We need a fan to cool a small mains motor, 200,000 a year. It sits on the rotor's shaft between the front bearing and the core, draws air from the core's side, and throws it outward. It turns clockwise seen from the core, idles at 30,000 rpm, and must survive 36,000.

From the rear face of the front bearing, in mm:
- Shaft seat: 11.59 h8, from 0 to 19.5. The fan is pressed on from the bearing's end, before the bearing.
- Stop: the end of an insulating sleeve at 19.5, 13.3 across.
- Chamber: 64 in diameter, from 0.5 to 20.5.
- The bearing is 26 across and must not be rubbed.

The shaft may reach 120 °C. The fan also has to hold on the shaft by itself, since the repairer fits the bearing later.

Speed governs this part: at 36,000 rpm its 58 mm rim moves at 109 m/s. PA6-GF30 is light and stiff, and moulds with a straight pull.

The 32 blades stand on the core's side of the disc, tilted 20 degrees from the radius. Each is 1.5 mm thick at the root, with 1.5 degrees of draft. At the inner edge, about 11.5 high, the pull across the blade gives some 14 N mm per mm of length: 6 x 14 / 1.5² = 37 MPa. That edge runs into the disc in a 3 mm radius, and the roots have 0.5. A spin test must confirm them. Outward the blades drop to 8.5 mm, which takes mass from the fastest part.

The disc thickens from 3 mm at the rim to 4 at the hub. The hub is 17.5 long, so it reaches the sleeve while the disc clears the bearing by 2 mm. Its bore, reamed to 11.4 H8, gives 0.136 to 0.19 of press when cold.

It needs that much when hot. From 20 to 120 °C the bore grows 0.02 to 0.06 more than the steel, as PA6-GF30 expands by 30 to 65 millionths per degree and steel by 12. A bore of 11.5 H8 would start with only 0.036 to 0.09, and the loosest fans would then have some 0.025 of play. At 11.4 the loosest keep 0.136 - 0.061 = 0.075 of press.

The price is stretch: up to 0.19 / 11.4 = 1.7% at the bore, about half of what dry PA6-GF30 takes before it breaks. The hub could crack, or creep until its grip is too weak. A pull and a torque test at 120 °C, on fans that have long been kept on their shafts at that heat, must confirm the hold, and those hubs must show no cracks.

CAD program (CadQuery, mm):

```python
"""Fan. Z runs along the shaft toward the core, from the disc's flat face, which stands 2 mm from the bearing's rear face."""

from math import cos, radians, tan
import cadquery as cq

EDGE = 0.5
FAN_D = 58
FAN_RIM = 3
FAN_WEB, FAN_BORE = 4, 11.4  # the disc thickens toward the hub, against the blades' pull at speed; the bore is tight enough to grip when hot
HUB_D, HUB_TIP_D, HUB_L, HUB_ROOT = 15, 14, 17.5, 2
BLADES, BLADE_T, BLADE_ROOT, BLADE_SUNK, BLADE_LEAN, DRAFT = 32, 1.5, 0.5, 0.1, 20, 1.5
BLADE_R, BLADE_W, BLADE_H, BLADE_OUTER_H, BLADE_LAND = 28.5, 10.5, 12, 8.5, 1.2
BLADE_TOE = 3  # a blade's inner edge, which pulls hardest at speed, runs into the disc in this radius

rim, hub, slope = FAN_D / 2, HUB_D / 2, tan(radians(DRAFT))
rise = (FAN_WEB - FAN_RIM) / (rim - hub) * BLADE_W * cos(radians(BLADE_LEAN))
heel = cq.Vector(-BLADE_W, rise)
toe = heel + heel.normalized() * (BLADE_TOE + EDGE)

# from its outer edge inward, up the disc
tip = BLADE_T / 2 - BLADE_H * slope
section = (
    cq.Sketch()
    .polygon([
        (-BLADE_T, -FAN_RIM), (BLADE_T, -FAN_RIM), (BLADE_T, 0), (BLADE_T / 2, 0),
        (tip, BLADE_H), (-tip, BLADE_H), (-BLADE_T / 2, 0), (-BLADE_T, 0), (-BLADE_T, -FAN_RIM),
    ])
    .vertices(cq.selectors.BoxSelector((-0.6 * BLADE_T, -0.1, -1), (0.6 * BLADE_T, 0.1, 1)))
    .fillet(BLADE_ROOT)
    .reset()
)
bar = cq.Solid.extrudeLinear(
    section.faces().val().moved(cq.Plane.named("YZ").location),
    cq.Vector(-BLADE_W, 0, rise).normalized() * (BLADE_W + 2 * BLADE_TOE),
)
side = (
    cq.Workplane("XZ")
    .polyline([
        (0, 0), (-EDGE, BLADE_OUTER_H), (BLADE_LAND - BLADE_W, BLADE_H), (BLADE_H * slope - BLADE_W, BLADE_H),
        (heel.x, heel.y), (toe.x, toe.y), (toe.x, 0), (heel.x / 2, heel.y / 2),
    ])
    .close()
    .extrude(BLADE_T, both=True)
    .edges("|Y")
    .edges(cq.selectors.NearestToPointSelector((heel.x, 0, heel.y)))
    .fillet(BLADE_TOE)
)
blade = (
    cq.Workplane(obj=bar)
    .intersect(side)
    .rotate((0, 0, 0), (0, 0, 1), BLADE_LEAN)
    .translate((0, 0, FAN_RIM - BLADE_SUNK))
)
blades = cq.Workplane("XY").polarArray(BLADE_R, 0, 360, BLADES).eachpoint(lambda loc: blade.val().moved(loc))

fan = (
    cq.Workplane("XZ")
    .polyline([
        (FAN_BORE / 2, 0), (rim - FAN_RIM * slope, 0), (rim, FAN_RIM), (hub, FAN_WEB),
        (HUB_TIP_D / 2, HUB_L), (FAN_BORE / 2 + EDGE / 2, HUB_L), (FAN_BORE / 2, HUB_L - EDGE),
    ])
    .close()
    .revolve(360, (0, 0, 0), (0, 1, 0))
    .edges("%CIRCLE")
    .edges(cq.selectors.NearestToPointSelector((0, 0, FAN_WEB)))
    .fillet(HUB_ROOT)
    .union(blades)
)

result = fan
```
